In a toy's geared motor, this gear takes the drive from an idler and passes it on to the second gear. It must turn at a quarter of the speed of the 10-tooth motor pinion, about 2,050 rpm, and drive a 27-tooth wheel at a third of its own. Heights run from the idler's lower face. The idler (module 0.4, 30 teeth) spans 0 to 2.7 mm, 13.92 mm away; the 27-tooth wheel (module 0.6) spans 3.9 to 6.5 mm, 10.86 mm away. Pressure angle is 20 degrees. The gear runs on a fixed 2 mm steel pin between case bosses about 4 mm across, which end at 1.18 and 12.82 mm. A plate from 4.9 to 6.4 mm leaves a hole of 4.2 mm radius round the axis, and above it the motor can comes within 5 mm of the axis. With the toy's wheel held, the gear passes about 53 N mm: a twelfth of the wheel's 500 N mm, and what the train beyond loses to friction. It is greased. Yearly need: 200,000.

The ratios give 40 teeth for the wheel and 9 for the pinion. Both are moulded as one acetal piece, which runs on steel with little friction and needs no joint between them.

The wheel, 16.9 mm across, can't pass the motor can, so it stays below the plate, level with the idler. The pinion's tip radius is 3.5 mm and clears the plate's hole by 0.7 mm. Above it only a slim shank of 2.1 mm radius runs on beside the can. That makes the bore 11.4 mm long and keeps the gear's tilt to about 1 degree; 0.12 mm of end play is left at each boss.

At 53 N mm the pinion's teeth carry 53 / 2.7 = 19.6 N. Over the 2.6 mm mesh, with a form factor near 0.33, that is about 38 MPa; acetal yields at some 60 MPa. Nine teeth need a positive profile shift to keep their roots thick.

A ring 1.2 mm deep thins the wheel to a 1.5 mm web, and a recess lets the lower boss reach in. The recess is 4.4 mm across and clears the 4 mm boss by 0.2 mm a side. The bore's play of 0.107 mm a side at its ends, 5.4 mm from its middle, lets the wheel's lower face, 7 mm from there, shift by at most 0.107 / 5.4 x 7 = 0.14 mm, so the gear doesn't rub on the boss.

The model, in FreeCAD:

```python
"""First gear. 40 and 9 teeth; its shank passes beside the can.

The idler's lower face, from which the brief's heights run, lies at z = -9.5 here; up is +Z.
"""

import math
import FreeCAD as App
import Part
from FreeCAD import Vector

DRAFT = 0.6
WHEEL_1, PINION_1 = (0.4, 40, 0.1, 1.05), (0.6, 9, 0.45, 0.85)
DEDENDUM, ROOT_ROUND, BACKLASH = 1.25, 0.3, 0.1  # in modules
FIRST_LAYER = (-9.5, -6.8)
LOW_LAYER = (-5.6, -3)
GEAR_BORE = 2.1
GEAR_HUB_R = 1.9
LEAD_IN = 0.3
FIRST_HUB = (-8.2, 3.2)


def polar(r, angle):
    return Vector(r * math.cos(math.radians(angle)), r * math.sin(math.radians(angle)), 0)


def post(r, z0, z1):
    """A round boss or core pin of radius r at z0, narrowing toward z1."""
    height = z1 - z0
    return Part.makeCone(r, r - height * math.tan(math.radians(DRAFT)), height, Vector(0, 0, z0))


def seat(r, mouth, floor, angle=0):
    """A blind hole for a pin, with a lead-in at its mouth."""
    throat = mouth + math.copysign(LEAD_IN, floor - mouth)
    depth = abs(floor - throat)
    wide = r + depth * math.tan(math.radians(angle))
    inward = Vector(0, 0, math.copysign(1, floor - mouth))
    lead_in = Part.makeCone(wide + LEAD_IN, wide, LEAD_IN, Vector(0, 0, mouth), inward)
    if angle:
        hole = Part.makeCone(wide, r, depth, Vector(0, 0, throat), inward)
    else:
        hole = Part.makeCylinder(r, depth, Vector(0, 0, throat), inward)
    return lead_in.fuse(hole)


def teeth(module, count, shift, addendum):
    """An involute spur gear, 20 degrees, with fully round roots and a tooth on +X; the backlash is shared with its mate."""
    pressure, pitch = math.radians(20), module * count / 2
    base, tip, root = pitch * math.cos(pressure), pitch + module * (addendum + shift), pitch - module * (DEDENDUM - shift)
    involute = lambda a: math.tan(a) - a
    thick = (math.pi / 2 + 2 * shift * math.tan(pressure) - BACKLASH / 2) / count + involute(pressure)
    half = lambda r: math.degrees(thick - involute(math.acos(min(base / r, 1))))
    foot = max(base, root + ROOT_ROUND * module)
    flank = [foot, foot + 0.45 * (tip - foot), tip]
    edges = []
    for k in range(count):
        at = 360 * k / count
        rising = [polar(r, at - half(r)) for r in flank]
        falling = [polar(r, at + half(r)) for r in reversed(flank)]
        edges.append(Part.Arc(*rising).toShape())
        edges.append(Part.LineSegment(rising[-1], falling[0]).toShape())
        edges.append(Part.Arc(*falling).toShape())
        edges.append(Part.Arc(falling[-1], polar(root, at + 180 / count), polar(foot, at + 360 / count - half(foot))).toShape())
    return Part.Face(Part.Wire(edges))


def toothed(gear, layer):
    z0, z1 = layer
    return teeth(*gear).translated(Vector(0, 0, z0)).extrude(Vector(0, 0, z1 - z0))


def tip_radius(gear):
    return gear[0] * (gear[1] / 2 + gear[2] + gear[3])


def dish(gear, inner, face, floor):
    """The ring that thins a wheel to its web."""
    rim = gear[0] * (gear[1] / 2 - DEDENDUM + gear[2]) - max(1.1, 2.2 * gear[0])
    start = Vector(0, 0, face)
    outside = Part.makeCone(rim, rim - 0.2, floor - face, start)
    inside = Part.makeCone(inner, inner + 0.2, floor - face, start)
    return outside.cut(inside)


def gear_bore(z0, z1):
    """Cored from both ends, with a lead-in at each."""
    return [seat(GEAR_BORE / 2, end, (z0 + z1) / 2, DRAFT) for end in (z0, z1)]


def boss_room(face, hub_end):
    """Where a boss of the case reaches into a gear."""
    return post(GEAR_HUB_R + 0.3, face, hub_end)


top = LOW_LAYER[1] + 0.2
part = toothed(WHEEL_1, FIRST_LAYER)
part = part.fuse(toothed(PINION_1, (FIRST_LAYER[1], top)))
part = part.fuse(post(GEAR_HUB_R + 0.2, top, FIRST_HUB[1])).removeSplitter()

for room in [dish(WHEEL_1, tip_radius(PINION_1), FIRST_LAYER[0], FIRST_LAYER[0] + 1.2), boss_room(FIRST_LAYER[0], FIRST_HUB[0]), *gear_bore(*FIRST_HUB)]:
    part = part.cut(room)

result = part.removeSplitter()
Part.show(result)
```
